Each wheel unit of a 30 t cart rocks by up to 3° either way on one horizontal pin, which carries the unit's whole load.

The datum lies on the pin's axis, midway between its two supports.

- The rocking block has two bronze bushes of 45 mm bore, from 25 to 55 mm on each side, and their flanges reach on to 59.5 mm.
- Two fixed steel cheeks with 45 mm bores hold the pin, from 60 to 90 mm on each side.
- On one side, a locking plate 8 mm thick lies on the cheek's outer face. Its straight edge is 16.1 mm above the axis, and it must hold the pin both lengthwise and against turning.
- The load is 176 kN, straight down.
- The pin lies along the travel. In a hard stop the floor also pushes a driven unit with 12 kN in that direction, 345 mm below the axis.
- The bushes need grease from a nipple with an M10 × 1 thread, reached from the locking plate's end.
- The pin is pushed in from that end and drawn again for service.
- Floor dust and water reach it. Eighty a year.

Half the load, 88 kN, acts at a lever of 35 mm between the middles of cheek and bush. On a 45 mm pin that is about 345 MPa in bending. A hard stop tilts the unit and adds 12 × 345 / 150 = 28 kN at one cheek, as the cheeks' middles lie 150 mm apart, which makes it about 450 MPa. So plain structural steel is out. Quenched and tempered 42CrMo4 yields at around 650 MPa, and it can be induction hardened where the bushes run. Those see 176,000 / (2 × 30 × 45) = 65 MPa. In the stop one of them sees (88,000 + 12,000 × 345 / 80) / (30 × 45) = 104 MPa, as their middles lie 80 mm apart. Wrought phosphor bronze stands about 120 MPa at rest, so it bears that for a moment.

The pin is turned and ground to 44.92 mm, which gives 0.08 mm of play. It is 198 mm long: flush with one cheek, and 18 mm beyond the other for the lock and the nipple. The leading end tapers over 4 mm to find the bores.

A slot 8.3 mm wide, with its flat 16 mm from the axis, takes the locking plate.

Grease enters by a 9 mm bore from the tail and leaves through a 4 mm cross hole 20 mm from the datum, in the gap between the bushes. The cross hole lies level, on the neutral axis, where bending doesn't stress it.

The part in CadQuery (millimetres):

```python
"""Rocker pin. The origin is the datum; z runs along the pin toward its tail, and y points up."""

import cadquery as cq

HEAVY_T = 30  # the cheeks
PIN_D = 45
PIN_PLAY = 0.08
PIN_TAIL = 18
PIN_FLAT = 16
NIPPLE_D, NIPPLE_PITCH, NIPPLE_DEEP, GREASE_D, GREASE_Z = 10, 1, 8, 4, 20  # the grease comes out between the two bushes
CHEEK_IN = 60
CHEEK_OUT = CHEEK_IN + HEAVY_T
KEEPER_T = 8
PIN_SLOT = (CHEEK_OUT - 0.1, CHEEK_OUT + KEEPER_T + 0.2)


def turned(points):
    """Revolves a half section of (radius, z) about z."""
    return cq.Workplane("XZ").polyline(points).close().revolve(360, (0, 0, 0), (0, 1, 0))


r, end = (PIN_D - PIN_PLAY) / 2, CHEEK_OUT + PIN_TAIL
pin = turned([(0, -CHEEK_OUT), (r - 1.5, -CHEEK_OUT), (r, 4 - CHEEK_OUT), (r, end - 1), (r - 1, end), (0, end)])

# the keeper's slot
slot = cq.Workplane("XY", origin=(0, PIN_FLAT, PIN_SLOT[0])).box(
    PIN_D, PIN_D, PIN_SLOT[1] - PIN_SLOT[0], centered=(True, False, False)
)
pin = pin.cut(slot)

nipple = cq.Workplane("XY", origin=(0, 0, end)).circle(NIPPLE_D / 2).extrude(-NIPPLE_DEEP)
pin = pin.cut(nipple)

way, floor = (NIPPLE_D - NIPPLE_PITCH) / 2, GREASE_Z - GREASE_D
pin = pin.cut(turned([(0, end), (way, end), (way, floor), (0, floor - 0.6 * way)]))

grease = cq.Workplane("YZ", origin=(0, 0, GREASE_Z)).circle(GREASE_D / 2).extrude(PIN_D)
pin = pin.cut(grease)

result = pin
```
